A thin steel band closes the slot along the top of a linear slide. Each end of the band has to be held flat on a shelf.

- Band: stainless, 25 mm wide, 0.15 mm thick, lying across the middle of the shelf
- Shelf: 9 mm along the band, with a wall behind it; at the other end of the slide the clamp lies in a notch 44 mm wide
- Threads: two M3, 16.5 mm either side of the band's centre line
- Screws: pan heads on 7 mm washers, tightened to 0.63 N m
- The band must be gripped over its whole width and must not be pierced or scratched
- Indoors, with dust and chips
- 2,400 a year

The band is wider than the slot it seals, so the grip has to reach both its edges from two screws that stand outside it. A bar does this: 42 × 7 mm, with 1 mm free at each end in the notch and room to spare on the 9 mm shelf. Its 7 mm width also carries the whole washer.

The 3.4 mm holes begin 14.8 mm from the centre, 2.3 mm outside the band's edge, so the band needs no holes.

Each screw pulls with about 0.63 / (0.2 × 0.003) = 1,050 N, and does so beside the band, over a step of 0.15 mm. That bows the bar, so it is hard 301 strip, 1.52 mm thick. Stainless also suits the bare stainless band.

As its ends are drawn down to the shelf, the middle of a flat bar rises 0.1 to 0.15 mm, and it grips the band at its two edges only. So the 25 mm over the band has a shallow arch, 0.25 mm deep toward the band, with the ends beyond it left level. The bow takes up part of the arch, and the screws press out the other 0.1 to 0.15 mm. With the bar's stiffness of 390,000 N mm², that takes at most 192 × 390,000 × 0.15 / 25³ = 720 N at the middle, and the two screws pull with 2,100 N. The band is then gripped over its whole width.

The bar goes on with the arch down. Only that way up does it rock on a flat plate, which shows the fitter the right side.

The flat outline is laser-cut with 1.5 mm corners. Tumbling takes off the burr, which would otherwise mark the band. A small press tool then sets the arch, and must bend it far deeper than 0.25 mm. Hard 301 yields at about 965 MPa, so the strip springs back fully from any arch under 965 × 25² / (4 × 190,000 × 1.52) = 0.5 mm. The tool therefore bends it about 1 mm deep, and is adjusted on the first pieces until 0.25 mm stays.

The part in CadQuery (millimetres):

```python
"""Band clamp."""

import cadquery as cq

CLAMP_L = 42
CLAMP_W = 7
CLAMP_T = 1.52
CLAMP_SCREW_Y = 16.5
BAND_W = 25
CLAMP_ARCH = 0.25  # toward the band; the screws press it flat
SCREWS = {3: (0.5, 3.4, 5.5, 2.5), 4: (0.7, 4.5, 7, 3), 5: (0.8, 5.5, 8.5, 4), 6: (1, 6.6, 10, 5)}
CLEAR = {d: row[1] for d, row in SCREWS.items()}

outline = (
    cq.Workplane("XY")
    .rect(CLAMP_W, CLAMP_L)
    .extrude(2 * CLAMP_T, both=True)
    .edges("|Z")
    .fillet(1.5)
    .cut(
        cq.Workplane("XY")
        .pushPoints([(0, -CLAMP_SCREW_Y), (0, CLAMP_SCREW_Y)])
        .circle(CLEAR[3] / 2)
        .extrude(2 * CLAMP_T, both=True)
    )
)

# Side view, drawn free: arched over the band, level beyond it
side = (
    cq.Workplane("YZ")
    .moveTo(-CLAMP_L, 0)
    .lineTo(-BAND_W / 2, 0)
    .threePointArc((0, -CLAMP_ARCH), (BAND_W / 2, 0))
    .lineTo(CLAMP_L, 0)
    .lineTo(CLAMP_L, CLAMP_T)
    .lineTo(BAND_W / 2, CLAMP_T)
    .threePointArc((0, CLAMP_T - CLAMP_ARCH), (-BAND_W / 2, CLAMP_T))
    .lineTo(-CLAMP_L, CLAMP_T)
    .close()
    .extrude(CLAMP_W, both=True)
)

result = outline.intersect(side)
```
